In a breaker's blown-fuse lockout, a sprung rod waits behind a catch. Let go, it shoots 12.5 mm forward, lifts a finger that trips the breaker, and holds it up until someone pushes the knob back in.

Take the face that the catch holds as zero. The catch is a 3 mm square bar just ahead of it, with its underside 6.7 mm above the rod's axis; it lifts 1.2 mm to release. The finger's tip rests 17.7 mm ahead and 3.3 mm above the axis, and must rise 7 mm. A 2 mm sheet with a 6.2 mm hole guides the rod 30.5 mm ahead. The knob, bored 5 mm and 6 mm deep, seats at 46.5 mm. Behind, a separate tail with an M4 end, 8 mm long, brings the spring's 29 to 40 N. A floor lies 19 mm below the axis. Three per breaker make 3,000 a year.

Everything that acts on this rod is round about one axis, so it is turned from free-cutting steel in one piece, 64 mm long, and needs no set angle.

The head is 15 mm across. Its edge stands 7.5 mm from the axis and the catch's underside 6.7, so they overlap by 0.8 mm, and the catch's 1.2 mm lift frees it. A neck of 13.4 mm diameter lets the bar sit down fully.

Then comes a cone that narrows forward from 21 to 6 mm. Its side slopes at 30° and takes 13 mm of length, so the lift is spread over the whole 12.5 mm stroke. Without friction, 29 N of spring gives 29 / tan 30° = 50 N at the finger.

Ahead of the cone a 6 mm shank runs in the guide. It ends in a knurled 5.05 mm seat, on which the knob is pressed up to the shoulder. The head is tapped M4 for the tail. The rod is zinc-plated.

CAD program (OpenSCAD, mm):

```openscad
// Reset rod. Its head waits behind the catch. Let go, its spring drives the cone under the finger, which holds the breaker tripped until the knob is pushed.
// Its axis is y, forward is +y, and the face that the catch holds, the brief's zero, lies at y = 330.

$fn = 96;

PRESS = 0.05;
LOCK = [314, 37];
KNOB_Z = 30;
KNOB_Y = [376.5, 384.5];
KNOB_SEAT = 6;
CATCH = [17.5, 1.2];
CATCH_W = 3;
ROD_SHANK = 6;
ROD_HEAD = [15, 12];  // the catch holds the head by 0.8
ROD_CONE = [21, 34];
CONE_SLOPE = 30;
CONE_RIM = 0.8;
TAIL_D = 4;
TAIL_THREAD = 8;
KNOB_BORE = 5;
lead = 0.4;
eps = 0.01;

HEAD_FACE = LOCK[0] + CATCH[0] - CATCH_W / 2;
HEAD_BACK = HEAD_FACE - ROD_HEAD[1];

head = ROD_HEAD[0] / 2;
neck = LOCK[1] + CATCH[1] - KNOB_Z - CATCH_W / 2;
base = ROD_CONE[0] / 2;
nose = LOCK[0] + ROD_CONE[1];
shank = ROD_SHANK / 2;
crest = nose - (base - shank) / tan(CONE_SLOPE);
seat = (KNOB_BORE + PRESS) / 2;
tip = KNOB_Y[0] + KNOB_SEAT - 0.5;

// Turns the z axis onto y.
module along_y(y0) {
    translate([0, y0, 0]) rotate([-90, 0, 0]) children();
}

difference() {
    along_y(0)
        rotate_extrude()
            polygon([
                [0, HEAD_BACK],
                [head - lead, HEAD_BACK],
                [head, HEAD_BACK + lead],
                [head, HEAD_FACE],
                [neck, HEAD_FACE],
                [neck, crest - CONE_RIM],
                [base, crest - CONE_RIM],
                [base, crest],
                [shank, nose],
                [shank, KNOB_Y[0]],
                [seat, KNOB_Y[0]],
                [seat, tip - lead],
                [seat - lead, tip],
                [0, tip]
            ]);
    along_y(HEAD_BACK - eps)
        cylinder(d = TAIL_D, h = TAIL_THREAD + 3 + eps);
}
```
